Under the nose of a pool cleaner, four hinged flaps side by side close off the suction space. This is one of them; 240,000 a year.

Datum: its hinge bar, with the floor 20.5 below. The bar is 4 in diameter and 49 long. A plate 2.6 thick comes down to it over the outer 11.3 at each end, leaning 19° back from the vertical as it rises. The middle of the bar is free up to 4.2 above its axis, where the plate runs right across.

The flaps stand at a pitch of 51. Each carries a twin roller at its front: two rollers of 22 diameter on a 4.4 axle, 50 long overall, with 21 free between them.

Driven forward at the bar, the flap must climb an edge of 7 mm. It should drop at least 8° into dips and lift at least 40°, then stop. The cleaner's nose ends 65 ahead of the bar. Owners will replace it by hand.

Where the roller sits decides whether an edge lifts the flap or jams it. The axle must be 11 above the floor, so 9.5 below the bar. At 39 ahead, the push points 13.7° down and the roller climbs 11 × (1 − sin 13.7°) = 8.4 mm. At 25 ahead it would manage only 7.1.

Both joints are C-shaped clips in the moulding, so the flap needs no pins and comes off by hand. In the middle their walls are 1.5, and each lip reaches 0.35 over its bar; toward the ends of their grip, draft takes these down to about 1.2 and 0.2. That asks for a springy plastic that also runs wet: acetal.

The plate is 2.6 thick and 50 wide, 1 short of the pitch. Between the rollers it narrows to a 20.4 tongue, which curls round under the axle and stays 1.3 off the floor, so only the rollers touch.

A heel and cut-outs at both ends meet the bar's plate and stop the flap 10° down and 45° up. It is drawn along the hinge and parted in the middle.

The model, in CadQuery:

```python
"""Front skirt. It lies nearly flat behind its roller, so that an edge lifts it."""

from math import atan2, cos, radians, sin, tan
import cadquery as cq

WALL = 2.5  # of the mouldings
DRAFT = 0.6  # degrees
FAR = 160  # cuts run out to here
SKIRT_W = 50
HANGER_W = 26
SKIRT_T = 2.6
BAR_D = 4
KNUCKLE_R = 3.6
HEEL_L = 8
SHOE_CLIP_R, LIP_CATCH = 3.8, 0.35  # the roller's clip, and how far each lip of a clip reaches over its bar
BEND_Z = -3.8
SKIRT_BAR = (10.5, -34)
SHOE_ROLLER, SHOE_ROLLER_R, SHOE_ROLLER_L, SHOE_AXLE_D = (39, -9.5), 11, 14.5, 4.4  # from that bar; the front skirts climb an edge of 8.4
SKIRT_MOUTH, ROLLER_MOUTH = 95, 30  # degrees up from outward, where their clips open
SKIRT_LIFT = (-10, 45)


def corners(points, grow):
    """Each corner (u, v) or (u, v, radius), moved outward by grow: where it starts, its middle and its end."""
    flat = [cq.Vector(*p[:2]) for p in points]
    way = 1 if sum(a.cross(b).z for a, b in zip(flat, flat[1:] + flat[:1])) > 0 else -1
    found = []
    for k, point in enumerate(points):
        come, go = (flat[k] - flat[k - 1]).normalized(), (flat[(k + 1) % len(flat)] - flat[k]).normalized()
        normals = cq.Vector(come.y + go.y, -come.x - go.x) * way
        at = flat[k] + normals * (grow / (1 + come.dot(go)))
        turn = atan2(come.cross(go).z, come.dot(go))
        radius = point[2] + grow * (way if turn > 0 else -way) if len(point) > 2 and point[2] else 0
        if radius <= 0:
            found.append((at, None, at))
            continue
        inward, reach = (go - come).normalized(), radius * tan(abs(turn) / 2)
        centre = at + inward * (radius / cos(turn / 2))
        found.append((at - come * reach, centre - inward * radius, at + go * reach))
    return found


def outline(points, grow, x):
    """The closed line through those corners, across the skirt at x."""
    found = corners(points, grow)
    line = cq.Workplane("YZ", origin=(x, 0, 0)).moveTo(found[0][2].x, found[0][2].y)
    for start, middle, end in found[1:] + found[:1]:
        line = line.lineTo(start.x, start.y)
        if middle is not None:
            line = line.threePointArc((middle.x, middle.y), (end.x, end.y))
    return line.wire().val()


def drafted(points, start, end, angle=DRAFT):
    """An extrusion that is true to size at start and narrows toward end."""
    less = -(end - start) * tan(radians(angle))
    return cq.Workplane(obj=cq.Solid.makeLoft([outline(points, 0, start), outline(points, less, end)], True))


def peg(radius, end, at=(0, 0), angle=DRAFT):
    """A round, true to size at the middle of the skirt, that narrows by angle toward end."""
    tip = radius - end * tan(radians(angle))
    return cq.Workplane(obj=cq.Solid.makeCone(radius, tip, end, cq.Vector(0, *at), cq.Vector(1, 0, 0)))


def strip(points, thickness):
    """The outline of a bent wall along a middle line of (u, v, radius) corners."""
    flat, sides = [cq.Vector(*p[:2]) for p in points], ([], [])
    for k, point in enumerate(points):
        come = (flat[max(k, 1)] - flat[max(k, 1) - 1]).normalized()
        go = (flat[k + 1] - flat[k]).normalized() if k + 1 < len(flat) else come
        shift = cq.Vector(-come.y - go.y, come.x + go.x) * (thickness / 2 / (1 + come.dot(go)))
        for side, way in zip(sides, (1, -1)):
            at = flat[k] + shift * way
            side.append((at.x, at.y, point[2] - way * thickness / 2 * (1 if come.cross(go).z > 0 else -1) if len(point) > 2 else thickness * 0.3))
    return sides[0] + sides[1][::-1]


def swung(points, angle):
    """Corners, turned about the origin."""
    return [(p[0] * cos(angle) - p[1] * sin(angle), p[0] * sin(angle) + p[1] * cos(angle), *p[2:]) for p in points]


def clip_bore(diameter, centre, toward):
    """The bore of a C-shaped clip, and its mouth with a lead-in."""
    gap = diameter / 2 - LIP_CATCH
    lips = [(gap, 0), (gap, diameter / 2 + 0.3), (gap + 1.5, diameter + 2)]
    lips += [(-u, v) for u, v in reversed(lips)]
    return (
        peg(diameter / 2 + 0.1, SKIRT_W / 2 + 1, angle=-DRAFT)
        .union(drafted(lips, 0, SKIRT_W / 2 + 1, angle=-DRAFT))
        .rotate((0, 0, 0), (1, 0, 0), toward - 90)
        .translate((0, *centre))
    )


tongue, (y, z), curl = SKIRT_W / 2 - SHOE_ROLLER_L - 0.3, SHOE_ROLLER, SHOE_ROLLER_R - SKIRT_T

# A bent flap that clips on its bracket's bar, about that bar. Its heel and the cups at its ends stop it on the bracket.
down, up = (atan2(BEND_Z - SKIRT_BAR[1], -SKIRT_BAR[0]) - radians(lift) for lift in SKIRT_LIFT)
face = SKIRT_T / 2
line = [(-1, 2 - KNUCKLE_R), (y + 3.7, z - 10.5, curl), (y + 8.3, z - 3)]
cup = [*swung([(0, face), (2 * HEEL_L, face)], down), *swung([(2 * HEEL_L, -face), (0, -face)], up)]
heel = swung([(-0.5, face), (HEEL_L, face, 0.8), (HEEL_L, face + 2, 1), (-0.5, KNUCKLE_R - 0.2)], down)
half = (
    drafted(strip(line, SKIRT_T), 0, SKIRT_W / 2)
    .union(peg(KNUCKLE_R, SKIRT_W / 2))
    .union(drafted(heel, 0, SKIRT_W / 2))
    .cut(drafted(cup, HANGER_W / 2, SKIRT_W / 2 + 1, angle=-DRAFT))
    .cut(clip_bore(BAR_D, (0, 0), SKIRT_MOUTH))
)

# Room for the roller beside the tongue
half = half.cut(
    cq.Workplane().box(FAR, FAR, FAR, centered=False).translate((tongue, y - SHOE_ROLLER_R - 0.6, -FAR))
)

# The roller's clip, on a web in the tongue's curl
web = [(y - WALL, z - curl), (y, z - curl), (y, z - 2), (y - WALL, z - 2)]
half = (
    half.union(peg(SHOE_CLIP_R, tongue, SHOE_ROLLER))
    .union(drafted(web, 0, tongue))
    .cut(clip_bore(SHOE_AXLE_D, SHOE_ROLLER, ROLLER_MOUTH))
)

result = half.mirror("YZ", union=True)
```
